A robot's hand hangs on a block that a small reducer turns from one side, and this pivot carries the block's other side in a ball bearing. Take the block's free face as datum: the aluminium block is 15 mm thick with an 8 mm through bore, in which the reducer's centring boss fills the last 2.5 mm, and a 688 bearing (8 × 16 × 5 mm, inner ring 10.6 mm over its shoulder) is already fixed in a side plate from 3 to 8 mm outside the face. The pivot needs 0.3 mm of end float either way so that the reducer isn't strained, and no press force may ever reach the reducer. It carries up to 300 N across its axis and rocks through 70°; 20 are needed a year.

The fits follow from sparing the reducer. The pin is pressed into the block while that is still loose, and its other end only slides into the bearing.

The pressed shank is 8.03 mm in diameter and 10 mm long, which leaves 2.5 mm to the reducer's boss. A 10 mm collar stops it at the block's face and touches only the bearing's inner ring. The journal is 7.98 mm, for 0.02 mm of play.

The collar ends at 2.7 mm and a groove for a 6 mm E-clip begins at 8.3 mm. The bearing between them has its 0.3 mm on each side, and the hand can't slip off.

The load acts 5.5 mm from the block: 300 × 5.5 / 50 mm³ = 33 MPa in the shank. The groove lies beyond the bearing, where nothing bends it.

C45 bar, turned in two chuckings and blackened, gives a journal that wears well.

CAD program (OpenSCAD, mm):

```openscad
// Wrist pin.

$fn = 96;

SIZE_8_LENGTH = 22;
SIZE_8_PILOT = 8;
PRESS = 0.02;
EASY = 0.02;  // the play of the journal in the bearing's inner ring
BEARING_688_BORE = 8;
WRIST_HALF = 20;
WRIST_T = 5;
BLOCK_X = WRIST_HALF - SIZE_8_LENGTH;
BLOCK_T = 15;
LEAD_IN = 0.4;

WRIST_PIN_SEAT_X = BLOCK_X - BLOCK_T;
WRIST_FLOAT = 0.3;  // the pin slides so far either way in its bearing, between its collar and a clip
E_CLIP_GROOVE = 6;
E_CLIP_D = 12;
E_CLIP_T = 0.7;
WRIST_COLLAR = WRIST_HALF + WRIST_PIN_SEAT_X - WRIST_FLOAT;
WRIST_GROOVE = WRIST_HALF + WRIST_T + WRIST_PIN_SEAT_X + WRIST_FLOAT;
GROOVE_WIDE = E_CLIP_T + 0.05;
eps = 0.01;

// Profile of a shaft from [diameter, from, to] steps, with lead-ins at both ends.
function stepped(steps, lead = LEAD_IN) =
    let (
        corners = [for (s = steps) for (z = [s[1], s[2]]) [s[0] / 2, z]],
        last = len(corners) - 1,
        r0 = corners[0][0], z0 = corners[0][1],
        r1 = corners[last][0], z1 = corners[last][1]
    )
    concat(
        [[r0 - lead, z0], [r0, z0 + lead]],
        [for (i = [1 : last - 1]) corners[i]],
        [[r1, z1 - lead], [r1 - lead, z1], [0, z1], [0, z0]]
    );

WRIST_PIN = stepped([
    [SIZE_8_PILOT + 1.5 * PRESS, -10, 0],
    [10, 0, WRIST_COLLAR],
    [BEARING_688_BORE - EASY, WRIST_COLLAR, WRIST_GROOVE + 2.2]
]);

module clip_groove() {
    translate([0, 0, WRIST_GROOVE])
        difference() {
            cylinder(d = E_CLIP_D, h = GROOVE_WIDE);
            translate([0, 0, -eps])
                cylinder(d = E_CLIP_GROOVE, h = GROOVE_WIDE + 2 * eps);
        }
}

module pin() {
    difference() {
        rotate_extrude() polygon(WRIST_PIN);
        clip_groove();
    }
}

pin();
```
